- Front of a nine-line signal module on a robot's tool changer; insulates and holds the contact pads.
- Datum: seating plane on the metal body, midway between two M3 x 6 screws at X ±12.4. Their heads are 5 mm across and 2 high, and must not stand above the front.
- Room: X ±15.2, Y −6.4 to 11.8, where the plug housing's shoulder begins, Z up to 8.
- Nine brass pads, heads 2.5 mm, faces at Z 5.1: five at Y 5, four at Y 0, pitch 3.5.
- Circuit board: 19.4 x 13.9 x 0.8, from Z 0.9 and Y −2.2, with soldered leads in front of it above Y 7.
- 1.6 mm thread-forming screws from behind: board at (±7.4, 2.1), plug housing at (±12.4, 8.9), tips at Z 4.9.
- 24 V, 2 A a line; 60 °C, oil mist.
- 2,000 a year.

Nine pads must sit at exact places in an insulator, and 2,000 plates a year pay for a mould. I mould the plate round the pads in PBT-GF30, which stands the heat and oil. The mould then sets their positions, and nothing has to be pressed in.

The plate is 30 mm wide and 5 mm thick, so the pads stand 0.1 mm proud. A recess 1.7 mm deep takes the board, and deepens to 3.2 mm where the soldered leads end.

The ears for the M3 screws are sunk to 2.8 mm, which keeps the heads 0.2 mm below the front. Only about 1 mm of plastic is left beside each clearance hole, so those screws are tightened to just 0.2 N m.

The small screws form their own threads in 1.35 mm holes. The outer walls and the recess have 0.6° of draft. The gate sits in a 0.3 mm dimple, so its stub cannot touch the tool.

The model, in FreeCAD:

```python
"""Contact plate. Moulded round its nine pads."""

import math

import FreeCAD as App
import Part
from FreeCAD import Vector

M3_CLEAR = 3.2
MODULE_W = 30
MODULE_SCREW_X = 12.4
DRAFT = 0.6
PLATE_T, PLATE_BOTTOM, PLATE_TOP, PLATE_CORNER = 5, -5.2, 11.8, 1.2
TAB_W, TAB_H = 14, 0.4
TAB_ROOT_R = 0.001      # the tab's inside corners are all but sharp at the back and widen with the draft
EAR_T, EAR_R = 2.8, 3.2
GATE_Y, DIMPLE_D, DIMPLE_DEPTH, GATE_D = 10.3, 2.4, 0.3, 1
PAD_PITCH, PAD_ROWS = 3.5, (5, 0)
PAD_D, PAD_HEAD_L, PAD_PROUD = 2.5, 1, 0.1
PAD_L, PAD_TAIL_D, PAD_TAIL_L = 4.5, 0.8, 1.1           # the tail is soldered into the board
PAD_WAIST_D, PAD_WAIST_L, PAD_COLLAR_D = 1.2, 0.9, 1.8  # anchor in the moulding
BOARD_Z = 0.9
BOARD_T = 0.8
BOARD_W = 19.4
BOARD_BOTTOM = -2.2
BOARD_PLAY = 0.2
BOARD_R = 1
LEAD_ROOM_W, LEAD_ROOM_Y, LEAD_ROOM_Z = 15, 6.9, 3.2     # room for the soldered leads
BOARD_SCREW_X = 7.4
BOARD_SCREW_Y = 2.1
HOUSING_SCREW_X = 12.4
HOUSING_SCREW_Y = 8.9
MICRO_PILOT = 1.35
SIDES = (1, -1)
EAR_SPOTS = [(s * MODULE_SCREW_X, 0) for s in SIDES]
BOARD_SCREW_SPOTS = [(s * BOARD_SCREW_X, BOARD_SCREW_Y) for s in SIDES]
HOUSING_SCREW_SPOTS = [(s * HOUSING_SCREW_X, HOUSING_SCREW_Y) for s in SIDES]
CONTACTS = [(2 - k, 0) for k in range(5)] + [(1.5 - k, 1) for k in range(4)]      # contacts 1 to 9: column, row
PAD_SPOTS = [(c * PAD_PITCH, PAD_ROWS[r]) for c, r in CONTACTS]


def rounded_wire(corners, z):
    """A closed wire at height z through (x, y, radius) corners. Corners with a radius are square."""
    points = [Vector(x, y, z) for x, y, _ in corners]
    arcs, ends = [], []
    for i, (_, _, r) in enumerate(corners):
        p = points[i]
        if r == 0:
            arcs.append(None)
            ends.append((p, p))
            continue
        u = (points[i - 1] - p).normalize()
        v = (points[(i + 1) % len(points)] - p).normalize()
        start, end = p + u * r, p + v * r
        middle = p + (u + v) * (r * (1 - math.sqrt(0.5)))
        arcs.append(Part.Arc(start, middle, end).toShape())
        ends.append((start, end))
    edges = []
    for i in range(len(points)):
        j = (i + 1) % len(points)
        edges.append(Part.LineSegment(ends[i][1], ends[j][0]).toShape())
        if arcs[j]:
            edges.append(arcs[j])
    return Part.Wire(edges)


def drafted(corners_at, height):
    """A solid from z = 0 up, whose profile corners_at(inset) draws in with the draft."""
    inset = height * math.tan(math.radians(DRAFT))
    return Part.makeLoft([rounded_wire(corners_at(0), 0), rounded_wire(corners_at(inset), height)], True, True)


def half_section(*corners):
    """The sketch of a round piece or hole, from (diameter, z) corners, to revolve about Z."""
    points = [Vector(d / 2, 0, z) for d, z in corners]
    return Part.Face(Part.makePolygon(points + points[:1]))


def plate_outline(inset):
    """The corners of the plate with its tab, drawn in by inset"""
    x, top, bottom = MODULE_W / 2 - inset, PLATE_TOP - inset, PLATE_BOTTOM + inset
    corner = PLATE_CORNER + inset * (math.tan(math.radians(22.5)) - 1)
    tab_x, tab_y = TAB_W / 2 - inset, PLATE_BOTTOM - TAB_H + inset
    root_r = TAB_ROOT_R + inset
    return [(x, top, 0), (-x, top, 0),
            (-x, bottom + corner, 0), (-x + corner, bottom, 0),
            (-tab_x, bottom, root_r), (-tab_x, tab_y, 0),
            (tab_x, tab_y, 0), (tab_x, bottom, root_r),
            (x - corner, bottom, 0), (x, bottom + corner, 0)]


def plate_recess():
    """The room in the contact plate's back for the board and its soldered leads"""
    rooms = []
    for width, bottom, depth in ((BOARD_W + 2 * BOARD_PLAY, BOARD_BOTTOM - BOARD_PLAY, BOARD_Z + BOARD_T),
                                 (LEAD_ROOM_W, LEAD_ROOM_Y, LEAD_ROOM_Z)):
        def room_outline(inset):
            x, top, r = width / 2 - inset, PLATE_TOP + 2 * BOARD_R - inset, BOARD_R - inset
            return [(x, top, 0), (-x, top, 0), (-x, bottom + inset, r), (x, bottom + inset, r)]
        rooms.append(drafted(room_outline, depth))
    return rooms[0].fuse(rooms[1]).removeSplitter()


def make_contact_pad():
    """Its origin is the middle of the contact face."""
    waist_end, collar_end = -PAD_HEAD_L - PAD_WAIST_L, PAD_TAIL_L - PAD_L
    section = half_section((0, 0), (PAD_D, 0), (PAD_D, -PAD_HEAD_L), (PAD_WAIST_D, -PAD_HEAD_L), (PAD_WAIST_D, waist_end),
                           (PAD_COLLAR_D, waist_end), (PAD_COLLAR_D, collar_end), (PAD_TAIL_D, collar_end), (PAD_TAIL_D, -PAD_L),
                           (0, -PAD_L))
    return section.revolve(Vector(0, 0, 0), Vector(0, 0, 1), 360)


def through_hole(x, y, diameter):
    """A cylinder to cut right through the plate"""
    return Part.makeCylinder(diameter / 2, 3 * PLATE_T, Vector(x, y, -PLATE_T))


pad = make_contact_pad()
plate = drafted(plate_outline, PLATE_T)

# Sunk ears for the two M3 screws
for s, (x, y) in zip(SIDES, EAR_SPOTS):
    low, high = Vector(x, y - EAR_R, EAR_T), Vector(x, y + EAR_R, EAR_T)
    out = Vector(s * 2 * EAR_R, 0, 0)
    arc = Part.Arc(low, Vector(x - s * EAR_R, y, EAR_T), high).toShape()
    sides = Part.makePolygon([high, high + out, low + out, low])
    ear = Part.Face(Part.Wire([arc] + sides.Edges)).extrude(Vector(0, 0, PLATE_T))
    plate = plate.cut(ear)
for x, y in EAR_SPOTS:
    plate = plate.cut(through_hole(x, y, M3_CLEAR))

plate = plate.cut(plate_recess())
for x, y in PAD_SPOTS:
    plate = plate.cut(pad.translated(Vector(x, y, PLATE_T + PAD_PROUD)))
for x, y in BOARD_SCREW_SPOTS + HOUSING_SCREW_SPOTS:
    plate = plate.cut(through_hole(x, y, MICRO_PILOT))

# Dimple round the pin gate
gate = Vector(0, GATE_Y, PLATE_T - DIMPLE_DEPTH)
dimple = Part.makeCylinder(DIMPLE_D / 2, DIMPLE_DEPTH, gate).cut(Part.makeCylinder(GATE_D / 2, DIMPLE_DEPTH, gate))
plate = plate.cut(dimple)

result = plate
Part.show(result)
```
